This piece joins a robot's welded aluminium shell to its frame and roofs the rear of the wheel wells. Datum: the centre line and the drive axle, with y to the rear; the frame's top is the level it lies on.

The shell's skirt surrounds it. Its inner faces are at x = ±274.1 and y = 459.1, with 20 mm inside corners at the rear, and it starts at y = -14. The piece becomes part of that weldment. The frame's rails are 25.4 mm wide at x = ±170. Each has M5 threads at y = 10, 46, 78, 280, 323, 345, 380 and 412, for the shell and for equipment above. The finished shell can land up to 2 mm off in any direction.

A battery 290 mm wide, from y = 322 to 448, must lift out through the middle, and wiring passes ahead of it. The shell and what it carries weigh up to 13 kg; count 3 g. Wheel spray hits it from below. We build 100 a year.

Everything here lies in one plane, so a flat laser-cut blank does it: 1.9 mm 5052, welded into the shell and coated with it. The outline follows the skirt's inner faces, with 20 mm corners at the tail, so the seam has no gaps to fill.

The middle is cut away and left open at the front, which makes a U. Its sides start at x = ±157.3, flush with the rails' inner faces, so the sheet rests on the rails' full width and nothing hangs into the wiring space. At the rear the opening ends at y = 451, 3 mm behind the battery. That leaves a strip of only 8 mm, which relies on its weld to the skirt for stiffness.

All sixteen screw holes are 9 mm for M5. That gives 2 mm of play all round, as much as the shell can be off. Wide washers have to cover them where the shell itself is clamped.

The part in CadQuery (millimetres):

```python
"""Shelf."""

import cadquery as cq

SIDES = (1, -1)  # left, right
HALF, SKIN = 276, 1.9
GAP_Y, TAIL_Y, TAIL_CORNER = -14, 461, 20
SHELL_HOLE = 9
RIB_Y = (59, 310)
RIB_SCREW = 13
TUBE = 25.4
RAIL_X = 170
FRAME_IN = RAIL_X - TUBE / 2
SHELF_SCREW_Y = (10, 380)
ISOLATOR_Y = (78, 280)
BATTERY = (290, 126, 203)
BATTERY_Y = 385
STRAP_Y = (345, 412)


def slab(x0, x1, y0, y1, z0, z1):
    return (
        cq.Workplane("XY")
        .box(x1 - x0, y1 - y0, z1 - z0, centered=False)
        .translate((x0, y0, z0))
    )


RIB_SCREW_Y = (RIB_Y[0] - RIB_SCREW, RIB_Y[1] + RIB_SCREW)
RAIL_HOLES = SHELF_SCREW_Y + ISOLATOR_Y + STRAP_Y + RIB_SCREW_Y
RAIL_NUTS = [(s * RAIL_X, y) for s in SIDES for y in RAIL_HOLES]

opening = (
    slab(-FRAME_IN, FRAME_IN, GAP_Y - 10, BATTERY_Y + BATTERY[1] / 2 + 3, 0, SKIN)
    .edges("|Z")
    .fillet(4)
)

shelf = (
    slab(SKIN - HALF, HALF - SKIN, GAP_Y, TAIL_Y - SKIN, 0, SKIN)
    .edges("|Z and >Y")
    .fillet(TAIL_CORNER)
    .cut(opening)
)
holes = cq.Workplane("XY").pushPoints(RAIL_NUTS).circle(SHELL_HOLE / 2).extrude(SKIN)

result = shelf.cut(holes)
```
